A small DC motor drives a greased gear train through this part.

- Motor shaft: 3.175 mm across, with a flat that leaves 2.9 mm.
- Mating wheel: 31 teeth, module 0.6, 20 degrees, profile shift −0.3, sintered steel, 3.5 mm wide. It floats 0.25 mm each way along its pin.
- Centre distance 13.2 mm; reduction about 2.4:1.
- Torque 47 mN m at about 4,650 rpm, and 140 mN m when the rod jams. The drive reverses at every stroke.
- It is fitted by hand and must not work loose.
- Needed: 20,000 a year.

The centre distance settles the teeth: 2 × 13.2 / 0.6 − 31 = 13. That is below the 17 at which a 20 degree tooth begins to be undercut, so the profile is shifted by +0.3. This thickens the root and matches the wheel's −0.3.

The tooth force is 47 / 3.9 = 12 N, and 36 N in a jam. The load is small, but this is the fastest mesh in the train, so I use C45, hobbed and then hardened. The blank is turned from bar and its bore broached.

The bore copies the shaft and its flat with 0.045 mm of play. The flat carries the torque, and retaining compound fills the play, so no press force reaches the motor. About 1.7 mm of steel remains between bore and tooth root. The face is 4.2 mm wide, 0.7 more than the wheel, to allow for the float.

CAD program (CadQuery, mm):

```python
"""Pinion."""

from math import acos, cos, degrees, radians, sin, tan
import cadquery as cq

MOTOR_SHAFT_D = 3.175
SHAFT_FLAT = 2.9
MODULE, SHIFT, BACKLASH = 0.6, 0.3, 0.07
PINION_N = 13
PINION_W, PINION_PLAY = 4.2, 0.045


def polar(r, angle):
    return r * cos(radians(angle)), r * sin(radians(angle))


def gear_outline(teeth, shift):
    """20 degree involute teeth with round roots; one tooth points along x."""
    pitch, involute = MODULE * teeth / 2, lambda a: degrees(tan(a) - a)
    base, tip, root = pitch * cos(radians(20)), pitch + MODULE * (1 + shift), pitch - MODULE * (1.3 - shift)
    at_base = 90 / teeth + degrees((MODULE * shift * tan(radians(20)) - BACKLASH / 2) / pitch) + involute(radians(20))
    foot = max(base, root + 0.5 * MODULE)
    flank = [(r, at_base - involute(acos(base / r))) for r in (foot, (foot + tip) / 2, tip)]
    outline = cq.Workplane("XY").moveTo(*polar(foot, -flank[0][1]))
    for k in range(teeth):
        at, step = 360 * k / teeth, 360 / teeth
        rise, fall = [polar(r, at - a) for r, a in flank], [polar(r, at + a) for r, a in flank[::-1]]
        outline = (
            outline.threePointArc(rise[1], rise[2])
            .threePointArc(polar(tip, at), fall[0])
            .threePointArc(fall[1], fall[2])
            .threePointArc(polar(root, at + step / 2), polar(foot, at + step - flank[0][1]))
        )
    return outline.close()


def shaft(length, play=0):
    flat = (
        cq.Workplane("XY")
        .center(0, MOTOR_SHAFT_D - SHAFT_FLAT)
        .rect(2 * MOTOR_SHAFT_D, MOTOR_SHAFT_D + play)
        .extrude(length)
    )
    return cq.Workplane("XY").circle((MOTOR_SHAFT_D + play) / 2).extrude(length).intersect(flat)


pinion = gear_outline(PINION_N, SHIFT).extrude(PINION_W).cut(shaft(PINION_W, PINION_PLAY))

result = pinion
```
